Pivot for a swinging mower blade, 250,000 a year.

- Datum: underside of the cutter disc. Above it sits a brass M4 insert, 5.7 mm outside, with a plain 4.4 mm mouth 0.9 mm deep and thread from there to 9 mm.
- The blade is 0.6 mm thick with a 5.8 mm hole. It must swing freely with its lower face 1.6 mm below the datum, and mustn't slip off.
- At 3,000 rpm it pulls sideways with 19 N; stones add short blows.
- The owner undoes it from below with a common hand tool. Sand and stubble wear whatever hangs lowest.
- Wet grass, sap, rain.

The blade needs a smooth pivot that can be tightened hard without clamping it. A shoulder does that: 5.5 mm across and 1.6 long, it seats on the brass insert and leaves the 0.6 mm blade 1 mm of height to move in.

The head is 9.4 mm across and so overlaps the 5.8 mm hole by 1.8 mm all round. It is 2.6 high, with a bevelled rim that lets stubble slide past. Its 3 mm hexagon socket, 2 deep, takes a common key.

The M4 end is 6 mm long; about 5 mm of it lies in the insert's thread. The blade pulls 1.3 mm below the disc, and the insert's thread begins 0.9 mm above its underside. Even without the shoulder's support, bending is 19 × 2.2 = 42 N mm, or 14 MPa in the thread's 3.1 mm core. The rest is reserve for stones.

Tightening alone won't keep the screw in. Only the 0.9 mm between shoulder and thread stretches, so a little settling frees it, and the swinging blade and stones can then turn it out and throw the blade. So the thread carries a nylon locking patch 3 mm long, fused on after rolling, which resists turning even when the tension is gone. The first two turns, 1.4 mm, stay free so that the screw starts by hand; the patch then lies 1.6 to 4.6 mm above the datum, wholly in the insert's thread. The patch weakens with use, so new blades need new screws.

Stainless 304 doesn't rust in and heads well cold. At 250,000 a year, heading with a rolled thread wastes almost no metal, where turning would cut most of the bar away.

The part in build123d (millimetres):

```python
"""Blade screw, drawn head up, which is upside down to its place in the mower.

z = 0 is the face under the head; the disc's underside, the brief's datum, lies at z = -1.6.
CUT_Z and DISC_Z are the heights of the blade's lower face and of the disc's underside over the ground.
The thread carries a nylon locking patch from z = -6.2 to -3.2, which isn't drawn.
"""

import math
from build123d import *

CUT_Z = 70
DISC_Z = 71.6
SHOULDER_D, BLADE_HEAD, BLADE_SOCKET, BLADE_THREAD = 5.5, (9.4, 2.6), (3, 2), 6  # M4 shoulder screw


def tan(degrees):
    return math.tan(math.radians(degrees))


def polar(radius, count, start=0):
    return [(radius * math.cos(a), radius * math.sin(a)) for a in (math.radians(start + 360 * k / count) for k in range(count))]


def hexagon(across_flats, start=0):
    return polar(across_flats / math.sqrt(3), 6, start)


def grown(points, by):
    """The corners of an outline whose sides are moved outward."""
    out = []
    for a, b, c in zip(points[-1:] + points[:-1], points, points[1:] + points[:1]):
        u, v = (Vector(q[1] - p[1], p[0] - q[0]).normalized() for p, q in ((a, b), (b, c)))
        shift = (u + v) * (by / (1 + u.dot(v)))
        radius = b[2] if len(b) > 2 else 0
        out.append((b[0] + shift.X, b[1] + shift.Y, radius and max(radius + math.copysign(1, u.cross(v).Z) * by, 0.3)))
    return out


def outline(corners, z=0, grow=0, plane=Plane.XY):
    """A sketch of straight sides and rounded corners."""
    corners = grown(corners, grow)
    points, bends = [Vector(x, y, z) for x, y, _ in corners], []
    for k, (here, (_, _, radius)) in enumerate(zip(points, corners)):
        u, v = (points[k - 1] - here).normalized(), (points[(k + 1) % len(points)] - here).normalized()
        half = math.radians(u.get_angle(v)) / 2
        reach = radius / math.tan(half)
        bends.append((here + u * reach, here + (u + v).normalized() * (radius / math.sin(half) - radius), here + v * reach) if radius else (here,))
    edges = []
    for bend, after in zip(bends, bends[1:] + bends[:1]):
        if len(bend) > 1:
            edges.append(Edge.make_three_point_arc(*bend))
        edges.append(Edge.make_line(bend[-1], after[0]))
    return plane * Face(Wire(edges))


def drafted(corners, z0, z1, draft=0, grow=0, plane=Plane.XY):
    if draft < 0:
        z0, z1, draft, grow = z1, z0, -draft, grow - abs(z1 - z0) * tan(draft)
    sketch, way = outline(corners, z0, grow, plane), plane.z_dir * (z1 - z0)
    sketch = sketch if sketch.normal_at().dot(way) > 0 else -sketch
    return Solid.extrude_taper(sketch, way, draft) if draft else Solid.extrude(sketch, way)


def pad(corners, z0, z1, draft=0, grow=0, mode=Mode.ADD, plane=Plane.XY):
    """An extrusion from z0 to z1 that narrows by its draft on the way."""
    return add(drafted(corners, z0, z1, draft, grow, plane), mode=mode)


def turned(profile, places=((0, 0),), mode=Mode.ADD, plane=Plane.XY):
    """A revolved profile at each place."""
    solid = Solid.revolve(outline(profile, plane=Plane.XZ), 360, Axis.Z)
    return add([plane * Pos(*place) * solid for place in places], mode=mode)


def blade_screw_profile(thread=4):
    shoulder, (head, high) = DISC_Z - CUT_Z, BLADE_HEAD
    return [(0, high), (head / 2 - 1, high), (head / 2, high - 1), (head / 2, 0), (SHOULDER_D / 2, 0), (SHOULDER_D / 2, -shoulder), (thread / 2, -shoulder), (thread / 2, -shoulder - BLADE_THREAD + 0.5), (1.4, -shoulder - BLADE_THREAD), (0, -shoulder - BLADE_THREAD)]


with BuildPart() as screw:
    turned(blade_screw_profile())
    pad(hexagon(BLADE_SOCKET[0]), BLADE_HEAD[1], BLADE_HEAD[1] - BLADE_SOCKET[1], mode=Mode.SUBTRACT)

result = screw.part
```
